This is the middle layer of a micro servo's case; it carries motor, potentiometer and gears. 500,000 a year. Datum: case centre, top seam, z up. It joins 23 x 12.2 mm covers at z 0 and -11 and passes a 23.5 x 12.5 opening.

- Motor at x 6.2: front face z -1.2, 10 mm round with flats 8 apart across x, boss 4 x 0.7.
- Potentiometer at x -5.4: face z -1.2, neck 2 mm, peg 1.2 mm at y 3.4.
- Fixed gear pin, 1.2 mm, at x 0.6, from z -2.9 up.
- First gear on that pin: underside z 0.18, gate stubs 0.2 proud at radius 2.5.
- Second gear at x -5.4: underside z 1.33, pushed down with 30 N. The first gear's rim passes 1.2 mm from this axis.
- Screws, 1.2 mm, at x ±9.9, y ±4.5.
- Board's top z -13.2, pushed up by the lead's clamp at x -9.3 to -10.1.

Motor, potentiometer and gear pin are all located in one 1.2 mm deck, so the distances between them come from a single moulding. It is ABS, injection moulded, with 0.5° draft from the lower seam.

The motor's boss sits in a 4.03 mm hole, and a cross rib and an end pad take its flats with 0.06 mm of play, which stops it turning. The potentiometer has a 2.03 mm hole for its neck and a second for its peg. The pin is pressed 0.01 mm tight into a blind hole 3 mm deep.

A pad of 2 mm radius rises to z 1.25 and takes the second gear's push. It spans 240°, open toward the first gear's rim. Under the first gear the deck is relieved by 0.15 mm, so a 0.2 mm stub still clears when the gear rests on its 0.1 mm pad.

Two ribs run down the end wall to the board and back it over the clamp. The screw ways open into the room, so the core can carry their long pins. Tongues 0.6 mm high locate both covers.

The model, in CadQuery:

```python
"""Middle case. Here z 0 is the servo's base, so the brief's datum, the top seam, lies at z 16.5."""

import math
import cadquery as cq

LENGTH, WIDTH = 23, 12.2
LOWER_SEAM = 5.5
UPPER_SEAM = 16.5
CORNER_R = 0.9
SEAM_BREAK = 0.08
DRAFT = 0.5
WALL = 1.1
DECK = 1.2
INSIDE_R = 0.3
ROUND_ROOM_R = 5.15  # the walls thin to this round the motor
TONGUE = 0.45
TONGUE_HIGH = 0.6
SIDE_TONGUE_LONG = 8
END_TONGUE_LONG = 4
DECK_UNDER = UPPER_SEAM - DECK
LEAD_IN, SMALL_LEAD_IN = 0.3, 0.15  # the small one is for the gear pin's hole
LINE_WIDE, LINE_DEEP = 0.15, 0.08  # the fine line up the motor's end wall
SCREW_X, SCREW_Y = 9.9, 4.5
POST_R = 1.45
CLEAR_D = 1.3
JAW_REACH = 1.15
BACK_RIB_PITCH = 2.6
JAW_X = WALL + JAW_REACH - LENGTH / 2
MOTOR_CENTRES, CENTRES = 5.6, 6
OUTPUT_X = -5.4
PIN_X = OUTPUT_X + CENTRES
MOTOR_X = PIN_X + MOTOR_CENTRES
END_PLAY, WHEEL_GAP, PAD_HIGH = 0.08, 0.25, 0.1
RUNNING_PLAY = 0.03
SEAT_PLAY = 0.06
PIN_D = 1.2
PIN_Z = 13.6
PIN_BOSS_D = 3
PIN_PRESS = 0.01  # as much as ABS bears for good; this blind hole and one in the top cover trap the pin endwise
GEAR_1_Z, GEAR_1_FACE = UPPER_SEAM + PAD_HIGH + END_PLAY, 0.9
GEAR_2_Z = GEAR_1_Z + GEAR_1_FACE + WHEEL_GAP
THRUST_PAD_R, THRUST_PAD_ARC = 2, 240  # open toward the first gear
GATE_R = 2.5
GATE_POCKET_D = 1.5
GATE_RELIEF = 0.15
MOTOR_FLATS = 8
MOTOR_LONG = 12
MOTOR_BOSS_D = 4
CRADLE_DEEP = 2.8
POT_NECK_D = 2
PEG_D = 1.2
PEG_Y = 3.4
BOARD_THICK = 0.8
BOARD_Z = DECK_UNDER - MOTOR_LONG - BOARD_THICK
SCREW_PLACES = [(x, y) for x in (-SCREW_X, SCREW_X) for y in (-SCREW_Y, SCREW_Y)]


def level(z, x=0, y=0):
    return cq.Workplane("XY", origin=(x, y, z))


def polar(radius, angle):
    return radius * math.cos(angle), radius * math.sin(angle)


def corner_blocks(radius):
    """The four corners of the case, each reaching radius past its screw."""
    return (
        cq.Sketch()
        .rarray(LENGTH + 4, WIDTH + 4, 2, 2)
        .rect(LENGTH + 4 - 2 * (SCREW_X - radius), WIDTH + 4 - 2 * (SCREW_Y - radius))
        .reset()
        .vertices()
        .fillet(radius)
        .reset()
    )


def room_outline(*axes):
    """The room inside the walls and screw posts, hollowed out round each of the axes, here the motor's alone."""
    room = (
        cq.Sketch()
        .push([(WALL, 0)])
        .rect(LENGTH, WIDTH - 2 * WALL)
        .reset()
        .face(corner_blocks(POST_R), mode="s")
        .push([(x, 0) for x in axes])
        .circle(ROUND_ROOM_R)
        .reset()
        .push([(-WALL, 0)])
        .rect(LENGTH, WIDTH, mode="i")
        .reset()
        .clean()
    )
    # Rounded corners
    outline = room.wires().val()
    for amount in (-2 * INSIDE_R, 3 * INSIDE_R, -INSIDE_R):
        outline = outline.offset2D(amount)[0]
    return cq.Sketch().face(outline)


def drafted(outline, z, amount, radius):
    """The outline drawn up from z by amount, narrowing by the mould's draft, with its far end rounded."""
    return level(z).placeSketch(outline).extrude(amount, taper=DRAFT).faces(">Z").edges().fillet(radius)


def drafted_block(x, y, z, length, width, amount, taper=DRAFT):
    """A block centred on x and y, drawn up or down from z by amount."""
    inset = 2 * abs(amount) * math.tan(math.radians(taper))
    return (
        level(z, x, y)
        .rect(length, width)
        .workplane(offset=amount)
        .rect(length - inset, width - inset)
        .loft(ruled=True)
    )


def way_mouth(x, y, z, amount):
    """Each screw way lies open to the room, so that the mould's core carries its long pin."""
    reach = POST_R + 0.3
    angle = math.degrees(math.atan2(y, x - math.copysign(MOTOR_X, x)))
    return (
        drafted_block(-reach / 2, 0, z, reach, CLEAR_D - 0.1, amount)
        .rotate((0, 0, 0), (0, 0, 1), angle)
        .translate((x, y, 0))
    )


def tongues(z, amount):
    """Four tongues along the inside of the walls, with a lead-in along their outer edges."""
    x, y = (LENGTH - 2 * WALL + TONGUE) / 2, (WIDTH - 2 * WALL + TONGUE) / 2
    return (
        level(z)
        .pushPoints([(0, -y), (0, y)])
        .rect(SIDE_TONGUE_LONG, TONGUE)
        .pushPoints([(-x, 0), (x, 0)])
        .rect(TONGUE, END_TONGUE_LONG)
        .extrude(amount)
        .faces(">Z" if amount > 0 else "<Z")
        .edges()
        .filter(lambda edge: abs(edge.Center().x) > x + TONGUE / 2 - 0.01 or abs(edge.Center().y) > y + TONGUE / 2 - 0.01)
        .chamfer(LEAD_IN)
    )


def end_line(z, amount):
    """The fine line on the motor's end wall, which leans with the wall's draft."""
    floor, lean = LENGTH / 2 - LINE_DEEP, amount * math.tan(math.radians(DRAFT))
    corners = [(floor, z), (floor + WALL, z), (floor + WALL, z + amount), (floor - lean, z + amount)]
    return cq.Workplane("XZ").polyline(corners).close().extrude(LINE_WIDE / 2, both=True)


def mouth(bore, z, way, size=SMALL_LEAD_IN, x=0):
    """The lead-in of a bore that runs from z upward (way 1) or downward (-1)."""
    return cq.Workplane(
        obj=cq.Solid.makeCone(bore / 2 + size, bore / 2 - size, 2 * size, cq.Vector(x, 0, z), cq.Vector(0, 0, way))
    )


room_high, tongue_end, board_top = DECK_UNDER - LOWER_SEAM, LOWER_SEAM - TONGUE_HIGH, BOARD_Z + BOARD_THICK
case_high = UPPER_SEAM - LOWER_SEAM
case = (
    level(LOWER_SEAM)
    .placeSketch(cq.Sketch().rect(LENGTH, WIDTH).vertices().fillet(CORNER_R).reset())
    .extrude(case_high, taper=DRAFT)
    .faces("|Z")
    .edges()
    .chamfer(SEAM_BREAK)
    .cut(end_line(LOWER_SEAM, case_high))
)

# Tongues, the room under the gear deck and the screws' ways
case = case.union(tongues(UPPER_SEAM, TONGUE_HIGH)).union(tongues(LOWER_SEAM, -TONGUE_HIGH))
case = case.cut(drafted(room_outline(MOTOR_X), LOWER_SEAM, room_high, INSIDE_R))
way_wide = CLEAR_D / 2 + case_high * math.tan(math.radians(DRAFT))
for x, y in SCREW_PLACES:
    case = case.cut(way_mouth(x, y, LOWER_SEAM, room_high))
    case = case.cut(cq.Workplane(obj=cq.Solid.makeCone(way_wide, CLEAR_D / 2, case_high, cq.Vector(x, y, LOWER_SEAM))))

# A cross rib and a pad on the end wall hold the motor by its flats
cradle_x = (MOTOR_FLATS + SEAT_PLAY + WALL) / 2
case = case.union(drafted_block(MOTOR_X - cradle_x, 0, DECK_UNDER, WALL, WIDTH - WALL, -CRADLE_DEEP))
case = case.union(drafted_block(MOTOR_X + cradle_x, 0, DECK_UNDER, WALL, END_TONGUE_LONG, -CRADLE_DEEP))

# Two ribs run down the end wall, and on past its tongue to the board, which they back over the lead's jaw
for reach, amount, taper in (
    (JAW_REACH + SEAT_PLAY, DECK_UNDER - tongue_end, -DRAFT),
    (JAW_REACH - SEAT_PLAY, board_top - tongue_end, DRAFT),
):
    for y in (-BACK_RIB_PITCH / 2, BACK_RIB_PITCH / 2):
        case = case.union(drafted_block(JAW_X - reach / 2, y, tongue_end, reach, WALL, amount, taper))

# Boss and pad of the gear pin, which is pressed to the floor of its hole
pad_top = UPPER_SEAM + PAD_HIGH
case = (
    case.union(level(DECK_UNDER, PIN_X).circle(PIN_BOSS_D / 2).extrude(-(DECK_UNDER - PIN_Z + WALL)))
    .union(level(UPPER_SEAM, PIN_X).circle(PIN_BOSS_D / 2).extrude(PAD_HIGH))
    .cut(level(PIN_Z, PIN_X).circle((PIN_D - PIN_PRESS) / 2).extrude(pad_top - PIN_Z))
    .cut(mouth(PIN_D - PIN_PRESS, pad_top, -1, x=PIN_X))
)

# Relief under the first gear's gates
case = case.cut(
    level(UPPER_SEAM, PIN_X).circle(GATE_R + GATE_POCKET_D / 2).circle(PIN_BOSS_D / 2).extrude(-GATE_RELIEF)
)

# Thrust pad under the second gear
opening = math.radians(180 - THRUST_PAD_ARC / 2)
case = case.union(
    level(UPPER_SEAM, OUTPUT_X)
    .moveTo(0, 0)
    .lineTo(*polar(THRUST_PAD_R, opening))
    .threePointArc((-THRUST_PAD_R, 0), polar(THRUST_PAD_R, -opening))
    .close()
    .extrude(GEAR_2_Z - END_PLAY - UPPER_SEAM)
)

# Seats of the motor's boss and of the potentiometer's neck and peg
for x, d in ((MOTOR_X, MOTOR_BOSS_D), (OUTPUT_X, POT_NECK_D)):
    case = case.cut(level(DECK_UNDER, x).circle((d + RUNNING_PLAY) / 2).extrude(GEAR_2_Z - DECK_UNDER))
    case = case.cut(mouth(d + RUNNING_PLAY, DECK_UNDER, 1, LEAD_IN, x))
case = case.cut(level(DECK_UNDER, OUTPUT_X, PEG_Y).circle((PEG_D + SEAT_PLAY) / 2).extrude(DECK))

result = case
```
